- Closes the gap between two rail plates, so that three plates and three of these form a welded column tube.
- Datum: column axis and the plates' lower ends.
- Rail plates: 250 mm wide, 1,277 mm tall, 120° apart, backs 242 mm from the axis. Their ends are milled after welding.
- Outside stands a cabinet, its back 258 mm from the axis, with 50 mm cable holes 51 and 1,201 mm up. A foam ring, 62 mm inside and 33 mm long when squeezed, seals each passage against this part.
- Torque in the tube: up to 2.7 kN m. It encloses about 0.18 m².
- The shop stocks plate from 5 mm up.
- 120 a year.

In a closed tube the torque becomes plain shear: 2,700,000 / (2 × 180,000 × 6.35) = 1.2 MPa in 6.35 mm plate. Thinner would carry it too, but this takes long welds with less buckling, and it is a flat S235 rectangle straight from the laser.

The outer face lies 225 mm from the axis, which leaves exactly the 33 mm that the squeezed foam ring needs. At that distance the plate has to be 299 mm wide to touch both rail plates. It meets each back about 5 mm in from the edge, where there is room for an outside fillet.

The two cable holes are 60 mm, 5 mm larger all round than the cabinet's, so a small error in height doesn't leave a raw edge against a cable. They still lie inside the foam ring.

Each end stops 0.5 mm short of the rail plates, so the finishing cut touches only them.

CAD program (CadQuery, mm):

```python
"""Web. Its origin lies on the column axis at floor level, 909.05 below the rail plates' lower ends; x points out to the cabinet."""

import math
import cadquery as cq

PLATE_6 = 6.35
PLATE_19 = 19.05
SEAT_DEPTH = 1  # milled off a plate where a ring, rail or block sits
CABINET_TURN = 60  # degrees from the cabinet round to the rail plate on either side
HEX_TOP = 890
COLUMN_TOP = 2205
FOOT_TOP, ROOF_LOW = HEX_TOP + PLATE_19, COLUMN_TOP - PLATE_19
RAIL_X = 260
RAIL_PLATE_BACK = RAIL_X + SEAT_DEPTH - PLATE_19
WEB_X = 225
WEB_W = 2 * (RAIL_PLATE_BACK - WEB_X * math.cos(math.radians(CABINET_TURN))) / math.sin(math.radians(CABINET_TURN))
WEB_PORT, WEB_PORT_Z, WEB_SHORT = 50, (960, 2110), 0.5  # the webs end short of the rail plates' milled ends

web = (
    cq.Workplane("YZ", origin=(WEB_X - PLATE_6, 0, 0))
    .moveTo(0, (FOOT_TOP + ROOF_LOW) / 2)
    .rect(WEB_W, ROOF_LOW - FOOT_TOP - 2 * WEB_SHORT)
    .pushPoints([(0, z) for z in WEB_PORT_Z])
    .circle((WEB_PORT + 10) / 2)
    .extrude(PLATE_6)
)

result = web
```
